A toy robot is switched on at its flank. Design the piece that the child's finger moves; 100,000 a year.

Datum is the top face of the slide switch inside, at the middle of its lever's travel. The lever is 2 x 1.5, rises 4.0 and slides 2 in all, along its 2 mm side, at about 2 N. The robot's wall lies from about 3 to 5 above the datum. It has a slot along the travel, centred on the datum, 7.1 long at the seam and 6.7 at the far side. Across the travel the slot runs from 2.2 on one side of the lever's middle to 1.9 on the other. The 2.2 side is the seam between two shells and is open until the second shell goes on.

The piece goes on the lever before the switch is laid in the shell. It must not come out through the slot, and should hide the switch behind it.

Only 2 N acts on it, so a small ABS moulding is enough, made in red.

A stalk 4 x 3.4 passes through the slot. With 2 mm of travel it sweeps 6 of the slot's 6.7 or more, so the switch's own stops end the stroke and not the wall. The stalk is 7 high and stands about 2 proud, enough for a fingertip.

At its foot a shutter, 8 x 4.1 x 1.1, sits behind the wall. It is longer than the slot, so the knob cannot be pulled straight out. At either end of travel it leaves less than 0.6 of the slot's length uncovered.

The socket is 1.92 x 1.42 and takes the lever to a depth of 3.9. The 0.08 of interference is meant to hold the knob without glue, but as drawn it is too much: it is 5.6% of the 1.42, and even if the lever gives way by half of it, the ABS is stretched by nearly 3%, where it bears about 1% for long. The socket would split. Before the knob is made, the socket must be opened to 2.1 x 1.6, with a pointed rib 0.2 wide and 0.1 high down the middle of each long wall; the lever crushes the two ribs and is held by them. The stalk tapers by 1° so that it leaves the mould, and the gate sits on the hidden shutter.

CAD program (build123d, mm):

```python
"""Switch knob.

x runs along the travel and z outward, from the lever's middle. z = 0 is the shutter's underside, 0.1 above the switch's top face.
"""

import math
from build123d import *

RIB_DRAFT = 0.7
KNOB_L, KNOB_H, KNOB_SLOT_L = 4, 7, 7


def tan(degrees):
    return math.tan(math.radians(degrees))


def oblong(a0, a1, b0, b1, radius=0):
    return [(a0, b0, radius), (a1, b0, radius), (a1, b1, radius), (a0, b1, radius)]


def outline(corners, grow=0.0, z=0.0):
    """The wire through corners at height z, moved outward by grow."""
    spots = [Vector(c[0], c[1], z) for c in corners]
    turn = math.copysign(1, sum(a.X * b.Y - a.Y * b.X for a, b in zip(spots, spots[1:] + spots[:1])))
    runs = []
    for k, corner in enumerate(corners):
        a, b = (spots[k] - spots[k - 1]).normalized(), (spots[(k + 1) % len(spots)] - spots[k]).normalized()
        tip = spots[k] + (a + b).cross(Vector(0, 0, turn)) * (grow / (1 + a.dot(b)))
        if len(corner) < 3 or not corner[2]:
            runs.append([tip])
            continue
        radius, half = max(corner[2] + grow * math.copysign(1, turn * a.cross(b).Z), 0.1), math.acos(a.dot(b)) / 2
        runs.append([tip - a * (radius * math.tan(half)),
                     tip + (b - a).normalized() * (radius / math.cos(half) - radius), tip + b * (radius * math.tan(half))])
    edges = []
    for run, after in zip(runs, runs[1:] + runs[:1]):
        if len(run) > 1:
            edges.append(Edge.make_three_point_arc(*run))
        edges.append(Edge.make_line(run[-1], after[0]))
    return Wire(edges)


def prism(corners, z0, z1, draft=RIB_DRAFT, grow=0.0):
    """The outline drawn from z0 to z1, narrowing by draft on the way."""
    if not draft:
        return Solid.extrude(Face(outline(corners, grow, z0)), (0, 0, z1 - z0))
    rims = [outline(corners, grow, z0), outline(corners, grow - abs(z1 - z0) * tan(draft), z1)]
    if any(any(corner[2:]) for corner in corners):
        return Solid.make_loft(rims, ruled=True)
    flats = [Wire.make_polygon([a @ 0, a @ 1, b @ 1, b @ 0]) for a, b in zip(*(rim.edges() for rim in rims))]
    return Solid(Shell([Face(wire) for wire in (*rims, *flats)]))


shutter = KNOB_SLOT_L / 2 + 0.5
with BuildPart() as knob:
    add(prism(oblong(-shutter, shutter, -2.05, 2.05, 0.5), 0, 1.1, 0))  # shutter behind the slot
    add(prism(oblong(-KNOB_L / 2, KNOB_L / 2, -1.7, 1.7, 0.4), 0.8, KNOB_H, 1))
    add(prism(oblong(-0.96, 0.96, -0.71, 0.71), -1, 3.9, 0), mode=Mode.SUBTRACT)

result = knob.part
```
